Each end of a gripper's 31.75 mm air cylinder needs a closure that also guides a 9.5 mm piston rod and stops the piston. With the stop plane as zero and outward positive, the piston's floor lands at 0 with 546 N while its rim, 24 to 31.25 mm across, reaches 1.6 mm; a 1.3 mm air hole enters the bore at 1.4 mm, from 4.7 mm the bore flares at 20° a side, as a lead-in for seals, to 32.84 mm across, and it steps to a 34 mm seat at 6.2 mm, a DIN 472 ring's groove starts at 7.2 mm and the housing ends at 11.4 mm. It carries a rod bush 11.91 × 4.76 mm, a rod wiper 14.29 × 2.4 mm and a rubber bumper of 16 mm bore, 22 mm outside and 2 mm thick, at 6.9 bar; 1,200 a year.

The cap packs a stop, two seals, a bush and a wiper into 11.35 mm. It is turned from 6061-T6 with all seats in one chucking, so that rod and bore stay concentric, then hard anodised.

The 16 mm nose is the stop. The bumper sits on a shoulder 1.7 mm behind it and stands 0.3 mm proud, so rubber meets the piston before metal does. The nose part is only 22 mm wide up to 2.1 mm, which clears the piston's rim and keeps the air hole open.

A 31.65 mm spigot centres the cap and carries a 1.5 mm O-ring squeezed by 20%. A 1 mm flange rests on the seat's shoulder, and the retaining ring holds it against the 546 N. Outside the flange the hub narrows to 19 mm, which leaves room for the ring's lugs and pliers. The rod's O-ring lies inboard of the bush, on the pressure side.

The part in CadQuery (millimetres):

```python
"""Cylinder cap. The nose is at Z = 0."""

import cadquery as cq

BODY_L = 101.6
STROKE = 31.75  # of each jaw
LEAD_IN = 0.3  # at the mouth of a fit
MOUTH = 0.2  # chamfer on the outer edges of spigot and flange
END_X = BODY_L / 2
BORE = 31.75  # honed, hard anodised and polished to Ra 0.4
SEAT_D = 34  # the seals pass it and its groove without touching
RING_GROOVE_W = 1.6
RING_EDGE = 2.6
CAP_FLANGE_T = 1
SEAT_DEPTH = RING_EDGE + RING_GROOVE_W + CAP_FLANGE_T
PISTON_T = 8.5
PISTON_BOSS_H = 0.75
PISTON_L = PISTON_BOSS_H + PISTON_T
PISTON_RECESS = 1.6
PISTON_HUB_L = PISTON_L - PISTON_RECESS
CAP_X = PISTON_HUB_L + STROKE  # its nose is the open stop
CAP_D, CAP_SPIGOT_D = SEAT_D - 0.2, BORE - 0.1  # the flange lies in the seat, the spigot centres it in the bore
CAP_L, CAP_SPIGOT_L = 11.35, 4.1
CAP_FLANGE_Z = END_X - SEAT_DEPTH - CAP_X
CAP_NOSE_L = CAP_FLANGE_Z - CAP_SPIGOT_L
CAP_HUB_D = 19
CAP_BORE = 9.7
CAP_GROOVE_D, CAP_GROOVE_W, CAP_LAND = 29.35, 2, 0.7
CAP_GROOVE_Z = CAP_NOSE_L + CAP_LAND + CAP_GROOVE_W / 2
ROD_GROOVE_D, ROD_GROOVE_W, ROD_GROOVE_Z = 12.55, 2.3, 2.15
ROD_BUSH_OD = 11.91
ROD_BUSH_L = 4.76
ROD_WIPER_OD = 14.29  # 3/8 x 9/16 x 3/32 in
BUMPER_ID, BUMPER_OD, BUMPER_T = 16, 22, 2
BUMPER_PROUD = 0.3  # squeezed before the piston lands
BUMPER_SEAT = BUMPER_T - BUMPER_PROUD
WIPER_L = 2.4


def hole_shape(*steps):
    """A hole under Z = 0, revolved through (diameter, depth) steps."""
    corners = [(d / 2, -depth) for d, depth in steps]
    return (
        cq.Workplane("XZ")
        .polyline([(0, 0), *corners, (0, corners[-1][1])])
        .close()
        .revolve(360, (0, 0, 0), (0, 1, 0))
    )


def bearing_seat(wiper, bush, length):
    """A wiper's seat with a bush's behind it; each has a lead-in and a shoulder."""
    return hole_shape(
        (wiper + 2 * LEAD_IN, 0),
        (wiper, LEAD_IN),
        (wiper, WIPER_L),
        (bush + 2 * LEAD_IN, WIPER_L),
        (bush, WIPER_L + LEAD_IN),
        (bush, WIPER_L + length),
    )


def rim(part, d, z):
    """The round edge of that diameter at that height."""
    return part.edges("%CIRCLE").filter(
        lambda e: abs(2 * e.radius() - d) < 1e-3 and abs(e.Center().z - z) < 1e-3
    )


cap = (
    cq.Workplane("XY")
    .circle(BUMPER_ID / 2)
    .extrude(BUMPER_SEAT)
    .faces(">Z")
    .workplane()
    .circle(BUMPER_OD / 2)
    .extrude(CAP_NOSE_L - BUMPER_SEAT)
    .faces(">Z")
    .workplane()
    .circle(CAP_SPIGOT_D / 2)
    .extrude(CAP_SPIGOT_L)
    .faces(">Z")
    .workplane()
    .circle(CAP_D / 2)
    .extrude(CAP_FLANGE_T)
    .faces(">Z")
    .workplane()
    .circle(CAP_HUB_D / 2)
    .extrude(CAP_L - CAP_FLANGE_Z - CAP_FLANGE_T)
)
groove = (
    cq.Workplane("XY", origin=(0, 0, CAP_GROOVE_Z))
    .circle(CAP_D / 2)
    .circle(CAP_GROOVE_D / 2)
    .extrude(CAP_GROOVE_W / 2, both=True)
)
rod_groove = (
    cq.Workplane("XY", origin=(0, 0, ROD_GROOVE_Z))
    .circle(ROD_GROOVE_D / 2)
    .extrude(ROD_GROOVE_W / 2, both=True)
)
cap = (
    cap.cut(groove)
    .faces(">Z")
    .workplane()
    .hole(CAP_BORE)
    .cut(bearing_seat(ROD_WIPER_OD, ROD_BUSH_OD, ROD_BUSH_L).translate((0, 0, CAP_L)))
    .cut(rod_groove)
)
cap = (
    rim(cap, CAP_HUB_D, CAP_L)
    .add(rim(cap, CAP_BORE, 0))
    .add(rim(cap, BUMPER_ID, 0))
    .chamfer(LEAD_IN)
)
cap = (
    rim(cap, CAP_SPIGOT_D, CAP_NOSE_L)
    .add(rim(cap, CAP_D, CAP_FLANGE_Z + CAP_FLANGE_T))
    .chamfer(MOUTH)
)

result = cap
```
